Background: in a welding robot, this link turns on the shoulder axis and pulls a rod that tilts the forearm. Distances sideways count from the rod's middle plane.

- Reducer output: face at 77, 118 across, nine M10 on a 92 circle, in three groups 120° apart, with 23° from hole to hole in a group; 1,000 N·m peak, reversing.
- Rod pivot: 165 from the shoulder axis. Two taper bearings 25 × 47 × 15, cones at 23 to 38 and 42 to 57; a 37 × 47 × 4 seal on the rod's side; a cap outside.
- The rod is 30 thick and pulls or pushes with up to 16.2 kN, at 22° to the crank in the worst position.
- The lower arm's second leg runs on this part through a 50 × 80 × 16 ball bearing at 11 to 27. That leg's face is at 29.
- The reducer's grease, at radius 42, needs an outlet.
- The gauge that zeroes this axis needs a 4 mm hole in the rim at 61, straight above the shoulder axis when the link is parked; seen from the reducer, the link then points left, 26° below level.
- 400 a year.

The rod pulls 46 mm beside the link's middle, and that offset decides the section. Along the crank act 16.2 × cos 22° = 15 kN, so the web is bent sideways with 690 N·m. Where it meets the pivot boss it is about 64 × 24, which gives about 115 MPa from this bending alone. It reverses and comes with shocks, so I take ductile iron rather than brittle grey iron.

A sand casting gives disc, web and pivot boss in one piece, parted at the web's middle. The disc has a 3 mm deep recess that centres it on the reducer. On its other side a 50 mm journal carries the ball bearing, which sits 1 mm off its shoulder so that the two shoulder reducers cannot clamp it endwise.

The 70 mm pivot boss is bored from both sides to a 4 mm wide inner lip, against which both cups bear. Its inner face ends 3 short of the rod. A drilled way leads grease to a plugged port in the rim.

The model, in OpenSCAD:

```openscad
// Crank.

$fn = 96;
eps = 0.01;

LEAD_IN = 0.5;
DRAFT = 1.5;
SEAT = 0.012;
TIGHT = 0.016;
SLOPE = tan(DRAFT);

CRANK_LENGTH = 165;
CRANK_DIP = 26;
CARRIER_D = 118;
RECESS = 3;
CARRIER_ANGLES = [for (post = [60, 180, 300], side = [-23, 0, 23]) post + side];  // three M10 of class 12.9 through each post
CARRIER_R = 46;
GREASE_R = 42;  // grease enters beside the motor, passes the whole reducer and leaves at a spur gear of the output face
SHOULDER_OUTPUT = 77;
TAPER_D = 47;
PIVOT_SHOULDER = [38, 42];
LINK_GREASE_DEPTH = 16;
CRANK_PARTING = -46;
CRANK_DISC_D = 134;
CRANK_IN = -33;
JOURNAL_D = 50 + SEAT;
JOURNAL_SHOULDER_D = 57;
JOURNAL_SHOULDER = -28;
JOURNAL_END = -11;
PIVOT_OUT = -60;
PIVOT_IN = -18;
PIVOT_BOSS_D = 70;
ARM = [[20, -36], [CRANK_LENGTH, -28], [CRANK_LENGTH, 28], [20, 52]];
ARM_CORNER = 6;

// Planes across the crank's axis, with z away from the material
module facing_out(x = 0, y = 0) translate([x, y, 0]) rotate([90, 0, 0]) children();
module facing_in(x = 0, y = 0) translate([x, y, 0]) rotate([-90, 0, 0]) children();

// The plane that touches the rim of the disc, level with the grease way
module rim_face(angle)
    facing_out(y = -SHOULDER_OUTPUT)
        rotate([0, 0, angle])
            translate([CRANK_DISC_D / 2, 0, -LINK_GREASE_DEPTH])
                rotate([0, 90, 0]) children();

// Rounded rim of a drafted side, from the side to the end face
function rim(d, height, edge, steps = 12) = [
    for (i = [0:steps])
        let (a = DRAFT + (90 - DRAFT) * i / steps)
        [d / 2 - (height - edge) * SLOPE - edge / cos(DRAFT) + edge * cos(a),
         height - edge + edge * sin(a)]
];

// A round boss, drafted both ways from its parting, with rounded rims
module boss(d, up, down, up_edge = 3, down_edge = 3) {
    lower = rim(d, down, down_edge);
    rotate_extrude()
        polygon(concat(
            [[0, -down]],
            [for (i = [len(lower) - 1:-1:0]) [lower[i][0], -lower[i][1]]],
            [[d / 2, 0]],
            rim(d, up, up_edge),
            [[0, up]]
        ));
}

function unit(v) = v / norm(v);

// Centre of the round in corner i of an outline
function corner_centre(points, i, r) =
    let (
        n = len(points),
        u = unit(points[(i + n - 1) % n] - points[i]),
        v = unit(points[(i + 1) % n] - points[i])
    )
    points[i] + (u + v) * r / abs(cross(u, v));

// A hole down from z = 0, with a flat or a pointed end
module drill(d, depth, pointed = false)
    rotate_extrude()
        polygon([[0, eps], [d / 2, eps], [d / 2, -depth], [0, -depth - (pointed ? 0.3 * d : 0)]]);

// A bored hole with a lead-in
module fit(d, depth) {
    drill(d, depth);
    translate([0, 0, -2 * LEAD_IN])
        cylinder(h = 2 * LEAD_IN + eps, r1 = d / 2 - LEAD_IN, r2 = d / 2 + LEAD_IN + eps);
}

module tap(d, pitch, depth, drilled, pointed = false) {
    drill(d, depth);
    drill(d - pitch, drilled, pointed);
}

// Each axis has one such hole on either side of its joint; a two-pin gauge bridges them while its encoder is zeroed
module zero_mark() {
    drill(4, 4);
    drill(3.8, 4.5, pointed = true);
}

module crank_body() {
    facing_out(y = CRANK_PARTING)
        hull()
            for (i = [0:len(ARM) - 1])
                translate(corner_centre(ARM, i, ARM_CORNER))
                    boss(2 * ARM_CORNER, CRANK_PARTING - PIVOT_OUT - 2, CRANK_IN - 1 - CRANK_PARTING);
    facing_out(y = CRANK_PARTING)
        boss(CRANK_DISC_D, CRANK_PARTING + SHOULDER_OUTPUT + RECESS, CRANK_IN - CRANK_PARTING, $fn = 240);
    facing_out(CRANK_LENGTH, CRANK_PARTING)
        boss(PIVOT_BOSS_D, CRANK_PARTING - PIVOT_OUT, PIVOT_IN - CRANK_PARTING, up_edge = 5, $fn = 180);
}

module journal()
    facing_in()
        rotate_extrude($fn = 180)
            polygon([
                [0, CRANK_IN - 1],
                [JOURNAL_SHOULDER_D / 2, CRANK_IN - 1],
                [JOURNAL_SHOULDER_D / 2, JOURNAL_SHOULDER],
                [JOURNAL_D / 2, JOURNAL_SHOULDER],
                [JOURNAL_D / 2, JOURNAL_END - LEAD_IN],
                [JOURNAL_D / 2 - LEAD_IN, JOURNAL_END],
                [0, JOURNAL_END]
            ]);

difference() {
    union() {
        crank_body();
        journal();
    }

    // Seat and taps for the carrier
    facing_out(y = -SHOULDER_OUTPUT - RECESS)
        fit(CARRIER_D, RECESS, $fn = 240);
    facing_out(y = -SHOULDER_OUTPUT)
        for (a = CARRIER_ANGLES)
            rotate([0, 0, a]) translate([CARRIER_R, 0, 0])
                tap(10, 1.5, 22, 26.5);

    // Pivot bores on either side of a lip
    facing_out(CRANK_LENGTH, PIVOT_OUT)
        fit(TAPER_D - TIGHT, -PIVOT_OUT - PIVOT_SHOULDER[1], $fn = 180);
    facing_in(CRANK_LENGTH, PIVOT_IN)
        fit(TAPER_D - TIGHT, PIVOT_IN + PIVOT_SHOULDER[0], $fn = 180);
    facing_out(CRANK_LENGTH, -PIVOT_SHOULDER[1])
        drill(40, PIVOT_SHOULDER[1] - PIVOT_SHOULDER[0] + eps, $fn = 180);

    // Grease way and its port
    facing_out(y = -SHOULDER_OUTPUT)
        rotate([0, 0, 120]) translate([GREASE_R, 0, 0])
            drill(4, LINK_GREASE_DEPTH, pointed = true);
    rim_face(120)
        tap(6, 1, 9, CRANK_DISC_D / 2 - GREASE_R + 2, pointed = true);

    rim_face(-90 - CRANK_DIP)
        zero_mark();
}
```
